This plate closes the top of a small hand-moved teaching robot and carries its three arms. The class looks down through it. Positions are from the plate's centre.

- Six posts below, at 150 mm radius and at 0°, 60° and so on, each held by an M6 screw with a 12 mm head.
- Three arm brackets below, on lines at 90°, 210° and 330°. Each takes three M3 screws: one 43 mm out on the line, two 15 mm out and 17 mm to either side.
- On each of those lines a vertical 1.6 mm wire will move between 31.6 and 37.3 mm from the centre, without touching.
- A hand may pull down on the middle with 36 N. Sag should stay under 2 mm.
- Dry room. It must fit a 370 mm square.
- One a year.

Seeing through it decides the material: clear acrylic. Laser cutting makes the outline, holes and slots in one go, with no tooling for a single plate.

The outline is a hexagon, 324 mm over its corners, with a post in each corner. That leaves about 7 mm of acrylic between a 6.6 mm post hole and the nearest edge, and the screw head sits fully on the plate.

Thickness comes from the sag. Treated as a round plate resting on the 150 mm circle, 4.5 mm of acrylic sinks about 1.4 mm under 36 N. At 3 mm it would sink 4.7 mm.

The bracket holes are 3.4 mm for M3. Each wire gets a radial slot 3.2 mm wide, from 28 to 39 mm out, which leaves 0.8 mm on both sides of the wire. The corners are rounded to 1.5 mm.

The part in build123d (millimetres):

```python
"""Top plate."""

from build123d import *

plate_radius = 162  # to the corners
plate_t = 4.5
plate_corner_r = 1.5
post_count = 6
post_radius = 150
post_hole_d = 6.6
wire_slot_w = 3.2  # for the drive wires of servos that are fitted later
wire_slot_from, wire_slot_to = 28, 39
hub_hole_d = 3.4
hub_screws = [(43, 0, 30), (15, 17, 0), (15, -17, 0)]  # of one leg: outward, sideways, and a turn, which makes no difference to a round hole
leg_angles = (90, 210, 330)
legs = [Rot(0, 0, angle) for angle in leg_angles]
bracket_holes = [Pos(x, y) * Rot(0, 0, turn) for x, y, turn in hub_screws]
hub_holes = [leg * hole for leg in legs for hole in bracket_holes]
post_places = PolarLocations(post_radius, post_count, rotate=False).locations


def plate_outline():
    """The plate's hexagon, with a hole for each post."""
    with BuildSketch() as outline:
        RegularPolygon(plate_radius, post_count)
        fillet(outline.vertices(), plate_corner_r)
        with Locations(post_places):
            Circle(post_hole_d / 2, mode=Mode.SUBTRACT)
    return outline.sketch


def wire_slot():
    """The wire slot of one leg."""
    with BuildSketch() as slot:
        with Locations(((wire_slot_from + wire_slot_to) / 2, 0)):
            SlotOverall(wire_slot_to - wire_slot_from, wire_slot_w)
    return slot.sketch


with BuildPart() as plate:
    extrude(plate_outline(), plate_t)
    with BuildSketch():
        with Locations(hub_holes):
            Circle(hub_hole_d / 2)
        with Locations(legs):
            add(wire_slot())
    extrude(amount=plate_t, mode=Mode.SUBTRACT)

result = plate.part
```
